This part joins the steered drive unit of a driverless stacker to its chassis. Positions are from the steering axis, x right, y toward the forks.

- Side frames: inner faces at x ±467.5, from y −78. Bulkhead: face at y 162.
- Below: bearing race with a 201.8 mm spigot, 2 high, and eight M10 threads on a 176 circle, the first at 22.5°.
- Below, welded on at x ±215: the castors' seats, 10 mm plate, from y −35 to 115.
- Above: traction motor, pilot 110, 12 mm flange, four 9 mm holes on a 145 circle.
- Above, at x 168.75: steering gearmotor, pilot 60, four 6.6 mm holes on a 100 circle. Its pinion meshes with the race's outer ring.
- Angle sensor: 58 mm body at radius 157.5, 133.7°; three holes on a 74 circle.
- Stop posts at radius 147, −38° and 218°; M12 × 1 sensors at radius 143, −28° and 208°.
- Two 13 mm hoses pass at x 160 and 188, y 65.
- Battery tray: M6 at x −420 and −255, y −10 and 130.
- Load: 8 kN upward on the axis.
- 200 a year.

Everything here hangs on a few true centres in one flat plate, so I use 15 mm S355, laser-cut and welded to the frames and the bulkhead. The laser makes the outline, and the screw holes are drilled. The race's register and both motor pilots are milled in one set-up, because they fix the gears' centre distance of 168.75 mm.

The register is 201.9 mm across and 2 deep, which leaves the race 0.1 of play. Its eight screws pass through from above.

Thickness follows from thread and bending. An M8 × 25 screw through the motor's 12 mm flange has 13 mm left for thread. Hung from the bulkhead alone, 8 kN × 162 mm on a section of 935 × 15 averages 37 MPa, and the side frames relieve it.

The race reaches 101 mm forward of the axis, but the frames begin at 78. So the front edge runs out into a nose that ends 135 mm forward, which also carries the stop posts. One slot, 62 × 30, passes both hoses.

The model, in CadQuery:

```python
"""Drive shelf. x across, y from the front cover, z up from the floor: the steering axis is at y 175, and the underside at z 346."""

import math
import cadquery as cq

HALF = 950 / 2
DEPTH = 345
COVER_D = 95
PANEL_T = 1.5
BULKHEAD_T = 8
WALL_Y = DEPTH - BULKHEAD_T
FRAME_T = 6
FRAME_Y = COVER_D + 2
FRAME_OUT = HALF - PANEL_T
FRAME_IN = FRAME_OUT - FRAME_T
SHELF_Z, SHELF_T, SHELF_NOSE = 346, 15, (150, 40)
HOSE_X = (160, 188)
HOSE_Y = 240
HOSE_SLOT = (62, 30)
STEER_Y = 175
SEAT_X = 215
MODULE = 2.5
RING_TEETH = 105
PINION_TEETH = 30
SENSOR_TEETH = 21
PINION_X = MODULE * (RING_TEETH + PINION_TEETH) / 2
SENSOR_R, SENSOR_ANGLE = MODULE * (RING_TEETH + SENSOR_TEETH) / 2, 39 * 360 / RING_TEETH
RACE_D = 202
RING_IN_R = 88
RING_SPIGOT, RING_PLAY = (RACE_D - 0.2, 2), 0.1  # the race is centred in a register under the shelf
RING_IN_ANGLES = [22.5 + 45 * k for k in range(8)]
STEER_RANGE = 110
MOTOR_PILOT = 110
MOTOR_BOLT_R = 72.5
STEER_PILOT = 60
STEER_BOLT_R = 50
SENSOR_HOLE = 60
SENSOR_BOLT_R = 37
LIMIT_R, LIMIT_ANGLES = 143, (82 - STEER_RANGE, 98 + STEER_RANGE)  # a lug on the drive unit reaches a sensor 2 degrees past the steering range
STOP_R = 147
STOP_ANGLES = (72 - STEER_RANGE, 108 + STEER_RANGE)
SLIDE_Y, SLIDE_SCREW_X = (165, 305), (-420, -255)
BATTERY_SCREWS = [(x, y) for x in SLIDE_SCREW_X for y in SLIDE_Y]
CLEAR = {3: 3.4, 4: 4.5, 5: 5.5, 6: 6.6, 8: 9, 10: 11, 12: 13.5, 16: 17.5}


def polar(r, degrees, centre=(0, 0)):
    return centre[0] + r * math.cos(math.radians(degrees)), centre[1] + r * math.sin(math.radians(degrees))


def middle(span):
    return (span[0] + span[1]) / 2


def both(points):
    """The points and their mirror images; half an outline becomes a whole one."""
    return [*points, *((-u, v) for u, v in reversed(points))]


def around(centre, points):
    return [(centre[0] + u, centre[1] + v) for u, v in points]


STEER = (0, STEER_Y)
PINION = (PINION_X, STEER_Y)
ANGLE_SENSOR = polar(SENSOR_R, SENSOR_ANGLE, STEER)
MOTOR_BOLTS = [polar(MOTOR_BOLT_R, 45 + 90 * k) for k in range(4)]
STEER_BOLTS = [polar(STEER_BOLT_R, 45 + 90 * k) for k in range(4)]
SENSOR_BOLTS = [polar(SENSOR_BOLT_R, 30 + 120 * k) for k in range(3)]
RING_IN_BOLTS = [polar(RING_IN_R, a) for a in RING_IN_ANGLES]
STOP_POSTS = [polar(STOP_R, a, STEER) for a in STOP_ANGLES]
STEER_LIMITS = [polar(LIMIT_R, a, STEER) for a in LIMIT_ANGLES]


def make_drive_shelf():
    shelf = (
        cq.Workplane("XY", origin=(0, 0, SHELF_Z))
        .polyline(both([(FRAME_IN, WALL_Y), (FRAME_IN, FRAME_Y), (SEAT_X, FRAME_Y), SHELF_NOSE]))
        .close()
        .pushPoints([STEER]).circle(MOTOR_PILOT / 2)
        .pushPoints([PINION]).circle(STEER_PILOT / 2)
        .pushPoints([ANGLE_SENSOR]).circle((SENSOR_HOLE + 2) / 2)
        .pushPoints([(middle(HOSE_X), HOSE_Y)]).slot2D(*HOSE_SLOT)
        .pushPoints(around(STEER, RING_IN_BOLTS) + STOP_POSTS).circle(CLEAR[10] / 2)
        .pushPoints(STEER_LIMITS).circle(12 / 2)  # M12 x 1
        .pushPoints(around(STEER, MOTOR_BOLTS)).circle(8 / 2)
        .pushPoints(around(PINION, STEER_BOLTS) + BATTERY_SCREWS).circle(6 / 2)
        .pushPoints(around(ANGLE_SENSOR, SENSOR_BOLTS)).circle(4 / 2)
        .extrude(SHELF_T)
    )
    register = (
        cq.Workplane("XY", origin=(*STEER, SHELF_Z))
        .circle((RING_SPIGOT[0] + RING_PLAY) / 2)
        .extrude(RING_SPIGOT[1])
    )
    return shelf.cut(register)


result = make_drive_shelf()
```
